A busway plug-in unit has a round-nosed guide pin across its line end. This bracket holds the pin on a steel rail.

Datum: the first rail screw, on top of the rail's foot; x to the right, y towards the duct, z up.

- Two 4.2 mm screws enter the rail at x = 0 and 14, y = 0.
- The pin is 9.5 mm thick and 95 mm long. It points to the left from a shoulder at x = −17, with its axis at y = 1, z = 35.7. Behind the shoulder it has an M6 thread, 12 mm long, for a nut.
- The rail's upright begins at y = 12.7. Its top flange runs from there to the duct's face at y = 31, with its upper side at z = 25.7.
- A handle sweeps a radius of 92 mm about x = −91, y = −80.
- A hand may push the pin's tip with 30 N.
- Indoor use; 2,000 a year.

The pin sits higher than the rail's flange and to the left of the screws, so the bracket needs three faces: a foot, a front wall and a side wall. All three come from one laser-cut blank of S235 with two bends, zinc plated.

The push settles the thickness. Sideways at the tip, it twists the front wall with 30 × 108 = 3,240 N mm where that is narrowest, 11.9 mm. At 3.42 mm thick the shear is 3,240 / (0.27 × 11.9 × 3.42²) = 86 MPa. At 2.28 mm it would be about 180 MPa, and S235 yields in shear at some 136.

The front wall stands forward of the screws, which keeps the foot's bend clear of their heads. The side wall passes 1 mm above the rail's flange and ends 1 mm short of the duct. Its 6.2 mm hole takes the M6 thread and lies two thicknesses from the bend, where the wall is flat for shoulder and nut.

CAD program (build123d, mm):

```python
"""Pin bracket. The brief's datum lies at x = 71, y = 165, z = 2.28 here; the axes point the same way."""

from build123d import *

PLATE = 2.28
STOUT = 3.42
CLEAR_4 = 4.5
RAIL_HEIGHT = 28
RAIL_BACK = 196
RAIL_SCREWS = [(x, 165) for x in (-85, -71, 71, 85)]
PIN_AT = (54, 166, 38)


def outline(*corners):
    """A closed outline; a corner is (x, y), or (x, y, radius)."""
    with BuildSketch() as sketch:
        Polygon(*[c[:2] for c in corners], align=None)
        for x, y, radius in (c for c in corners if len(c) == 3):
            fillet(sketch.vertices().sort_by_distance((x, y, 0))[0], radius)
    face = sketch.face()
    return face if face.normal_at().Z > 0 else -face


def fold(plane, path, t, length, radius=None):
    """Adds bent sheet: path is its middle line on the plane, radius the inside one (or one for each bend)."""
    radii = radius if isinstance(radius, list) else [radius or t] * (len(path) - 2)
    points, corners = [Vector(p) for p in path], []
    for way in (1, -1):  # out along one face, back along the other
        normals = [(b - a).normalized().cross(Vector(0, 0, 1)) for a, b in zip(points[::way], points[::way][1:])]
        for point, a, b, r in zip(points[::way], normals[:1] + normals, normals + normals[-1:], [0, *radii, 0][::way]):
            x, y, _ = point + (a + b) * t / 2 / (1 + a.dot(b))
            corners.append((x, y, r + t * (a.cross(b).Z > 0)) if r else (x, y))
    extrude(plane * outline(*corners), amount=length, dir=plane.z_dir)


def holes(points, d):
    with Locations(*points):
        Circle(d / 2, mode=Mode.SUBTRACT)


x, y, top = PIN_AT[0] + STOUT / 2, 149 + STOUT / 2, 48
bend, foot = 1.5 * STOUT, PLATE + STOUT / 2
with BuildPart() as bracket:
    fold(Plane.XY.offset(RAIL_HEIGHT + 1), [(x + 10, y), (x, y), (x, RAIL_BACK - 1)], STOUT, top - RAIL_HEIGHT - 1)
    with BuildSketch(Plane.XZ.offset(-y - STOUT / 2)):
        add(outline((x + bend, foot + bend), (80, foot + bend), (80, 20, 3), (x + 17, 26, 3), (x + 17, top, 2), (x + bend, top)))
    extrude(amount=STOUT)
    fold(Plane.YZ.offset(x + bend), [(y, foot + 9), (y, foot), (y + 9, foot)], STOUT, 80 - x - bend)
    with BuildSketch(Plane.XY.offset(PLATE)):
        add(outline((x + bend, y + 7), (92, y + 7, 3), (92, 173, 3), (x + bend, 173, 3)))
        holes(RAIL_SCREWS[2:], CLEAR_4)
    extrude(amount=STOUT)
    with Locations(Plane.YZ.offset(x)), Locations(PIN_AT[1:]):
        Hole(6.2 / 2, STOUT)

result = bracket.part
```
